A copper brush takes up to 500 A from the underside of a turning faceplate. Design what guides it and carries its spring. Depths are measured forward from the face of an insulating pad, heights down from the faceplate.

The brush is 26 wide and 20 deep with 4.5 corner radii, its middle 19.5 forward. Its lower end is at 58 when new. It moves 5 down, and as it wears 10 up. A 13 mm lead leaves its left side at 22 and moves with it.

The spring, 18 across, presses with 77 N and stands between the brush and a seat at 100. The pad is 100 wide, from 47 to 103; its own fixing washers, 12 across, sit at ±32 from the middle, at 72. On its middle line it has two holes, at 62 and 86, for M5 screws sunk in its back. Clamping nuts sweep past, as far as 1.5 forward of the pad's face; the room down to 40 and as far as 6.5 forward is kept free for them. Spatter falls here. 200 a year.

Guide, spine and spring seat have to stay in line, so I mill them from one block of S235 instead of welding three pieces that would pull. Zinc plating protects it.

The guide is a window of 26.4 x 20.4 mm, 36 high, with the brush's own corner radius. Play of 0.2 mm on each side lets the brush slide without tilting much. Its top stays 14 mm below the faceplate.

Below the guide only a spine 26 wide and 6 thick remains, clear of the pad's washers. It ends in a 6 mm foot with a recess 18.5 across and 2 deep, which keeps the spring in place.

Down to 40 below the faceplate the guide's back is cut away by 6.5, for the passing nuts. The lead needs its own way: a 15 mm slot in the left wall, open at the top, lets it rise as the brush wears. Two M5 threads in the spine take screws from behind the pad.

The part in CadQuery (millimetres):

```python
"""Brush holder: x runs across, y up and z forward from the pad's face; the faceplate's underside is at y = 130."""

import cadquery as cq

SHEET = 1.5
CASE_FRONT = -236
PAD_T = 6
PAD_BACK = CASE_FRONT - SHEET
HOLDER_BACK, HOLDER_D, HOLDER_W = PAD_BACK - PAD_T, 34.5, 36
GUIDE_BOTTOM, GUIDE_TOP, SPINE_W, SPINE_T, HOLDER_BOTTOM, HOLDER_FOOT = 80, 116, 26, 6, 26, 6
HOLDER_FILLET = 4.5
HOLDER_SCREWS = [(0, 44), (0, 68)]
GUIDE_STEP, GUIDE_SETBACK = 90, 6.5  # above this step the guide's back is cut away for the nuts
LEAD_SLOT = 15
LEAD_SLOT_Z = 96
BRUSH_Y = -263
BRUSH_W = 26
BRUSH_T = 20
BRUSH_CORNER = 4.5
BRUSH_PLAY = 0.4
SPRING_SEAT = 2
SPRING_SEAT_D = 18.5
BRUSH_OUT = HOLDER_BACK - BRUSH_Y
HOLDER_INSIDE_CORNERS = [(SPINE_W / 2, GUIDE_BOTTOM), (-SPINE_W / 2, GUIDE_BOTTOM)]
HOLDER_OUTLINE = [(SPINE_W / 2, HOLDER_BOTTOM), HOLDER_INSIDE_CORNERS[0], (HOLDER_W / 2, GUIDE_BOTTOM), (HOLDER_W / 2, GUIDE_TOP), (-HOLDER_W / 2, GUIDE_TOP),
                  (-HOLDER_W / 2, GUIDE_BOTTOM), HOLDER_INSIDE_CORNERS[1], (-SPINE_W / 2, HOLDER_BOTTOM)]

inside_corners = cq.selectors.BoxSelector(
    (-SPINE_W / 2 - 1, GUIDE_BOTTOM - 1, 0), (SPINE_W / 2 + 1, GUIDE_BOTTOM + 1, HOLDER_D)
)
holder = (
    cq.Workplane("XY")
    .polyline(HOLDER_OUTLINE)
    .close()
    .extrude(HOLDER_D)
    .edges("|Z")
    .edges(inside_corners)
    .fillet(HOLDER_FILLET)
)

spring_space = cq.Workplane("XY", origin=(0, HOLDER_BOTTOM + HOLDER_FOOT, SPINE_T)).box(
    2 * HOLDER_W, GUIDE_BOTTOM - HOLDER_BOTTOM - HOLDER_FOOT, HOLDER_D, centered=(True, False, False)
)
setback = cq.Workplane("XY", origin=(0, GUIDE_STEP, 0)).box(
    2 * HOLDER_W, GUIDE_TOP - GUIDE_STEP, GUIDE_SETBACK, centered=(True, False, False)
)
brush = (
    cq.Workplane("XZ", origin=(0, GUIDE_TOP, BRUSH_OUT))
    .rect(BRUSH_W + BRUSH_PLAY, BRUSH_T + BRUSH_PLAY)
    .extrude(GUIDE_TOP - GUIDE_BOTTOM)
    .edges("|Y")
    .fillet(BRUSH_CORNER)
)
lead_slot = cq.Workplane("XY", origin=(-HOLDER_W / 2, LEAD_SLOT_Z, BRUSH_OUT)).box(
    HOLDER_W, GUIDE_TOP - LEAD_SLOT_Z, LEAD_SLOT, centered=(True, False, True)
)
spring_seat = (
    cq.Workplane("XZ", origin=(0, HOLDER_BOTTOM + HOLDER_FOOT, BRUSH_OUT))
    .circle(SPRING_SEAT_D / 2)
    .extrude(SPRING_SEAT)
)
screws = cq.Workplane("XY").pushPoints(HOLDER_SCREWS).circle(5 / 2).extrude(HOLDER_D)

result = (
    holder.cut(spring_space)
    .cut(setback)
    .cut(brush)
    .cut(lead_slot)
    .cut(spring_seat)
    .cut(screws)
)
```
